Grip on wet turf decides whether our robotic mower climbs a 15-degree slope. Design the tread for its two driven wheels.

The wheel is moulded in glass-filled polypropylene. Measured from the wheel's outer face inward, its barrel runs from 3 to 34 mm deep and is 175.4 mm across at the outer end, 176 mm at the inner. At 3 mm deep the barrel ends in a flat ring that goes in to 162 mm across, where the wheel's face begins. The rolling diameter must be 200 mm, since the axle sits 100 mm above the lawn.

Each wheel takes 90 N shocks and up to 5 N m, in both directions, and scrubs sideways when the mower turns. Grass must not pack it solid. Number needed: 60,000 a year.

I mould the tread in TPE straight over the finished wheel. A grade for polypropylene bonds to it, so there is no glue and no ring to stretch on.

The band is 5 mm thick on the barrel. At the outer face a 3 mm sidewall covers the flat ring, and stops the tread from sliding inward when the mower scrubs in a turn.

The remaining 7 mm of radius goes into 24 lugs. Once they have sunk in fully, the wheel touches over 2 × arccos(93/100) = 43 degrees, nearly three lug pitches, so the grip doesn't come and go. Each lug is about 9 mm wide at its root and 4 mm near its tip. It bites, yet has a stout foot, and the gaps widen outward so that grass can fall out.

The lugs run straight across, which lets the mould open along the axle. Their outer ends slope back by 4 mm toward the tip.

The part in CadQuery (millimetres):

```python
"""Tyre. Moulded over the wheel's barrel."""

import cadquery as cq

WHEEL_D = 200
WHEEL_W = 34
TREAD_R = 93
TREAD_T = 5
DISC_R = 81
LUGS, LUG_PHASE, LUG_ROOT, LUG_TIP, LUG_SHOULDER = 24, 11.5, 9, 4, 4

SIDEWALL = 3

barrel, tip = TREAD_R - TREAD_T, WHEEL_D / 2
outline = [
    (TREAD_R - 2, -LUG_ROOT / 2 - 1),
    (TREAD_R + 1.5, -LUG_ROOT / 2 + 1),
    (tip - 1, -LUG_TIP / 2 - 0.2),
    (tip, -LUG_TIP / 2 + 0.8),
    (tip, LUG_TIP / 2 - 0.8),
    (tip - 1, LUG_TIP / 2 + 0.2),
    (TREAD_R + 1.5, LUG_ROOT / 2 - 1),
    (TREAD_R - 2, LUG_ROOT / 2 + 1),
]

shoulder = (
    cq.Workplane("XY", origin=(0, 0, -LUG_SHOULDER))
    .polyline(outline)
    .close()
    .extrude(LUG_SHOULDER, taper=3)
    .intersect(
        cq.Workplane("XZ")
        .polyline([(0, 0), (tip - 3, 0), (tip + 3, -2 * LUG_SHOULDER), (0, -2 * LUG_SHOULDER)])
        .close()
        .extrude(10, both=True)
    )
)
lug = (
    cq.Workplane("XY", origin=(0, 0, -LUG_SHOULDER))
    .polyline(outline)
    .close()
    .extrude(WHEEL_W - LUG_SHOULDER, taper=0.5)
    .mirror("XY", (0, 0, -LUG_SHOULDER))
    .union(shoulder)
)

tyre = (
    cq.Workplane("XZ")
    .polyline([
        (DISC_R, 0),
        (TREAD_R - 0.2, 0),
        (TREAD_R, -LUG_SHOULDER),
        (TREAD_R - 0.3, -WHEEL_W),
        (barrel, -WHEEL_W),
        (barrel - 0.3, -SIDEWALL),
        (DISC_R + 0.1, -SIDEWALL),
    ])
    .close()
    .revolve(360, (0, 0, 0), (0, 1, 0))
)
for i in range(LUGS):
    tyre = tyre.union(lug.rotate((0, 0, 0), (0, 0, 1), LUG_PHASE + i * 360 / LUGS))

result = tyre
```
